Please design the upper body that joins motor, speed controller and arm at each tip of our six-armed drone. Datum: the arm's axis under the motor, x outward, z up.

- Arm: 30 mm tube, ending at x = 34, rising outward by 3°. Leads leave it through an 18 mm hole on top at x = -86. A nylon bush, glued into the body from above, lines this hole; its flange is 24 mm across and 1 mm thick.
- Motor: flat base at z = 18 with a 36 mm spigot 1.5 mm long. Four M4 screws at ±19.5 mm come from a clamp half below. Three phase leads enter at x = -42, z = 20.5.
- A second clamp half, centred at x = -115, has M4 screws at ±9 and ±19.5 mm.
- Controller: 72 × 37 × 14.5 mm over its sockets, hanging from a 94 × 48 mm lid at z = 33, centred at x = -103, with M3 screws at ±43 and ±19 mm.
- Lashing hooks of 10 mm need an eye each side at the inner end. Accessories screw to the sides with M3.

Loads: 230 N upward and 11 N m about the motor's axis. Rain gets in with the phase leads. 360 a year.

One piece of 6061-T6 forms clamp half, motor pad and controller box, so the motor's torque passes to the tube without a joint between them. Thrust pulls the motor up off its pad: the four M4 screws carry it, 58 N each, to the clamp half below, which bears on the tube's underside. At this volume the body is milled: seat and outline from below, pad and pocket from above, eyes and side threads from the sides.

The seat stops 0.5 mm short of the tube's middle, so the screws squeeze the tube. The pad leaves 3 mm of metal over the tube, and 1.3 mm under the shallow recess for the motor's spigot.

The controller's pocket is 78 × 38 mm and 15 mm deep, with 5 mm side walls and 8 mm ends, which hold the lid's threads. An 18 mm hole meets the one in the tube; the flange of its bush stands 1 mm above the pocket's floor and turns water aside. A tunnel 18 mm wide passes under the box's front wall for the phase leads. Rain that follows them leaves by a 6 mm drain at x = -138, the pocket's low end, since the arm rises outward. The box's front wall stands over the tunnel, so it is milled from below, through the seat, and opens onto the tube, whose top lies 3 mm under the pocket's floor. Left so, it would hold water, which could creep under the seat to the tube's hole, 5 mm away. So once the body is clamped on, and before the phase leads are laid, silicone sealant fills the tunnel up to the pocket's floor, z = 18, and the water runs on to the drain. The sealant is a neutral-curing one, which gives off no acid beside the controller's contacts.

Two ears 8 mm thick with 11 mm eyes take the hooks, and each side wall has two M3 threads. These run right through the 5 mm wall to the controller, so no screw may enter them by more than 5 mm; M3 x 5 screws close those not in use.

CAD program (build123d, mm):

```python
"""Pod body."""

import math
from build123d import *

CLEAR = {3: 3.4, 4: 4.5, 5: 5.5, 6: 6.6, 8: 9}  # clearance holes, ISO 273 medium
PITCH = {3: 0.5, 4: 0.7, 5: 0.8, 6: 1, 8: 1.25}
TUBE_D = 30
POD_W, POD_FRONT, POD_BACK, POD_CORNER_R = 48, 34, -132, 3
POD_GAP = 0.5  # each half stops short of the tube's middle, so that the screws squeeze
PAD_Z = 18
MOTOR_SCREW = 19.5
CAP_X = -115
CAP_SCREW_X = 9
CAP_THREAD_L = 11
BOX_BACK, BOX_FRONT, BOX_UNDER, BOX_TOP = -150, -56, 16, 33
BOX_X = (BOX_BACK + BOX_FRONT) / 2
POCKET_L, POCKET_W, POCKET_R = 78, 38, 5.5
BOX_DRAIN_X, BOX_DRAIN_D = -138, 6  # at the pocket's low end, over the tube: lets out the rain that comes in with the phase leads
LID_SCREW_X, LID_SCREW_Y, LID_THREAD_L = 43, 19, 8
EYE_X, EYE_D, EYE_BORE, EYE_T = -161, 22, 11, 8  # an ear on each side
EYE_Z = BOX_UNDER + EYE_D / 2
RISER_X, RISER_D = -86, 18  # the leads rise from the tube into the box
TUNNEL_X, TUNNEL_L, TUNNEL_W, TUNNEL_TOP = -61, 22, 18, 25  # phase leads; milled from below, and filled with silicone up to PAD_Z once the body is on its tube
BOX_SCREWS, BOX_SCREW_Z = (-22, 22), 26  # threads for accessories, on each side of the box
MOTOR_SCREWS = [(x, y) for x in (-MOTOR_SCREW, MOTOR_SCREW) for y in (-MOTOR_SCREW, MOTOR_SCREW)]
CAP_SCREWS = [(x, y) for x in (-CAP_SCREW_X, CAP_SCREW_X) for y in (-MOTOR_SCREW, MOTOR_SCREW)]
LID_SCREWS = [(x, y) for x in (-LID_SCREW_X, LID_SCREW_X) for y in (-LID_SCREW_Y, LID_SCREW_Y)]
PILOT_D, PILOT_H, PILOT_PLAY = 36, 1.5, 0.2
HIGH = (Align.CENTER, Align.CENTER, Align.MAX)


def tan(degrees):
    return math.tan(math.radians(degrees))


def section(corners, plane=Plane.XZ):
    """A closed outline through corners (u, v) or (u, v, radius)."""
    with BuildSketch() as sketch:
        Polygon(*[corner[:2] for corner in corners], align=None)
        for u, v, radius in (corner for corner in corners if len(corner) > 2):
            fillet(sketch.vertices().sort_by_distance((u, v, 0))[0], radius)
    return plane * sketch.sketch


def tap_drill(d):
    return d - PITCH[d]


def drilled_depth(d, thread):
    """How deep the full diameter of the drill goes under a blind thread."""
    return thread + 3 * PITCH[d]


def tapped_hole(d, thread):
    """The room of a blind tapped hole, down from z = 0, with the point of its drill."""
    depth, r = drilled_depth(d, thread), tap_drill(d) / 2
    with BuildPart() as hole:
        revolve(section([(0, 0), (d / 2, 0), (d / 2, -thread), (r, -thread), (r, -depth), (0, -depth - r / tan(70))]), Axis.Z)
    return hole.part


def side_view():
    """The clamp, the motor's pad, the box, and the lashing ears at its inner end."""
    with BuildSketch(Plane.XZ) as sketch:
        Polygon((POD_BACK, POD_GAP), (POD_FRONT, POD_GAP), (POD_FRONT, PAD_Z), (BOX_FRONT, PAD_Z), (BOX_FRONT, BOX_TOP), (BOX_BACK, BOX_TOP), (BOX_BACK, BOX_UNDER), (POD_BACK, BOX_UNDER), align=None)
        with Locations((EYE_X, EYE_Z)):
            Circle(EYE_D / 2)
            Rectangle(BOX_BACK - EYE_X, EYE_D, align=(Align.MIN, Align.CENTER))
            Circle(EYE_BORE / 2, mode=Mode.SUBTRACT)
    return sketch.sketch


BOX_HOLES = [Pos(BOX_X + x, side * POD_W / 2, BOX_SCREW_Z) * Rot(-side * 90, 0, 0) for side in (1, -1) for x in BOX_SCREWS]

with BuildPart() as part:
    extrude(side_view(), POD_W / 2, both=True)
    fillet(part.edges().filter_by(Axis.Z).group_by(Axis.X)[-1], POD_CORNER_R)
    with BuildSketch():
        with Locations((BOX_BACK, 0)):
            RectangleRounded(POCKET_W, POD_W - 2 * EYE_T, POCKET_R, align=(Align.MAX, Align.CENTER))
    extrude(amount=EYE_Z + EYE_D, mode=Mode.SUBTRACT)
    Cylinder(TUBE_D / 2, -2 * BOX_BACK, rotation=(0, 90, 0), mode=Mode.SUBTRACT)
    with BuildSketch(Plane.XY.offset(PAD_Z)):
        with Locations((BOX_X, 0)):
            RectangleRounded(POCKET_L, POCKET_W, POCKET_R)
    extrude(amount=BOX_TOP, mode=Mode.SUBTRACT)
    with BuildSketch():
        with Locations((TUNNEL_X, 0)):
            RectangleRounded(TUNNEL_L, TUNNEL_W, POCKET_R)
        with Locations((RISER_X, 0)):
            Circle(RISER_D / 2)
        with Locations((BOX_DRAIN_X, 0)):
            Circle(BOX_DRAIN_D / 2)
    extrude(amount=TUNNEL_TOP, mode=Mode.SUBTRACT)
    with Locations((0, 0, PAD_Z)):
        Cylinder((PILOT_D + PILOT_PLAY) / 2, PILOT_H + PILOT_PLAY, align=HIGH, mode=Mode.SUBTRACT)
    with Locations(*MOTOR_SCREWS):
        Hole(CLEAR[4] / 2)
    with Locations(Pos(CAP_X, 0, POD_GAP) * Rot(180, 0, 0)), Locations(*CAP_SCREWS):
        add(tapped_hole(4, CAP_THREAD_L), mode=Mode.SUBTRACT)
    with Locations((BOX_X, 0, BOX_TOP)), Locations(*LID_SCREWS):
        add(tapped_hole(3, LID_THREAD_L), mode=Mode.SUBTRACT)
    with Locations(*BOX_HOLES):
        Cylinder(3 / 2, (POD_W - POCKET_W) / 2, align=HIGH, mode=Mode.SUBTRACT)  # M3

result = part.part
```
